- The base on which a robot's lifting column is built. Datum: plate centre, x across, y to the rear.
- Below: four floor pads, 90 x 100 and 8 thick, centred at x ±170, y ±155. They are welded on, and their anchors stand at x ±190.
- Mast, 240 x 120, on top: M10 threads in its foot at x ±110, y 48.5 and 148.5. It can only be screwed from below.
- Drive deck: four posts with M10 studs, 15 long, at x ±90, y −151 and −35.
- Cover flange, 316 x 420: M8 screws at x −130, 0 and 130, y ±199.
- A pallet's edge stands at y −285.
- Load: up to 860 N m of overturning moment from the mast.
- Concrete floor, swept and mopped.
- Quantity: 400 a year.

Everything on the column stands on this plate, and the pads must be welded to it, so it is mild steel: laser-cut, drilled in a jig and powder-coated.

It is 340 x 440 mm with 15 mm corners. That carries the whole cover flange, covers half of each pad, and leaves the anchors free outside its edge. The front stays 65 mm short of the pallet.

The thickness is 20 mm. If the whole 860 N m crossed one section through two mast holes, about 295 mm of width would remain: 860,000 / (295 × 20² / 6) = 44 MPa. It also gives the posts' and the cover's threads their full depth, straight through.

The mast's screws come from below, where the pads leave only 8 mm to the floor. An M10 cap head is 10 mm high, so these four holes are countersunk to 22.4 mm and the heads lie flush.

CAD program (FreeCAD, mm):

```python
"""Foot plate."""

import FreeCAD as App
import Part
from FreeCAD import Vector

PLATE_L, PLATE_W, PLATE = 340, 440, 20
FLANGE_GRID = (130, 398, 3, 2)
CASING_Y = 85
RAM = 150
RAM_SEAT = 0.5
DECK_GRID = (180, 116, 2, 2)
SCREW_Y = -8
CARRIAGE = 20
BLOCK_H = 30
RAIL_SEAT = 1
RAIL_Y = RAM / 2 - RAM_SEAT + CARRIAGE + BLOCK_H
MAST_D = 120
MAST_PORTS = (220, 100, 2, 2)
MAST_Y = RAIL_Y - RAIL_SEAT + MAST_D / 2
CLEAR = {2.5: 2.9, 3: 3.4, 4: 4.5, 5: 5.5, 6: 6.6, 8: 9, 10: 11}


def grid(dx, dy, nx, ny, y=0.0):
    return [Vector((i - (nx - 1) / 2) * dx, y + (j - (ny - 1) / 2) * dy, 0) for i in range(nx) for j in range(ny)]


def through_holes(places, d):
    return [Part.makeCylinder(d / 2, PLATE + 2, place - Vector(0, 0, 1)) for place in places]


def turned(corners):
    points = [Vector(r, 0, z) for r, z in corners]
    section = Part.Face(Part.makePolygon(points + points[:1]))
    return section.revolve(Vector(0, 0, 0), Vector(0, 0, 1), 360)


def mast_screw_holes(places, d, sink):
    """Through holes, countersunk at 90 degrees from below."""
    r = d / 2
    cutter = turned([(0, -0.3), (sink / 2 + 0.3, -0.3), (r, sink / 2 - r), (r, PLATE + 1), (0, PLATE + 1)])
    return [cutter.translated(place) for place in places]


def foot_plate_holes():
    return (through_holes(grid(*FLANGE_GRID), 8)
            + through_holes(grid(*DECK_GRID, SCREW_Y - CASING_Y), 10)
            + mast_screw_holes(grid(*MAST_PORTS, MAST_Y - CASING_Y), CLEAR[10], sink=22.4))


plate = Part.makeBox(PLATE_L, PLATE_W, PLATE, Vector(-PLATE_L / 2, -PLATE_W / 2, 0))
plate = plate.makeFillet(15, [e for e in plate.Edges if e.BoundBox.ZLength > PLATE / 2])
plate = plate.cut(foot_plate_holes())

result = plate
Part.show(result)
```
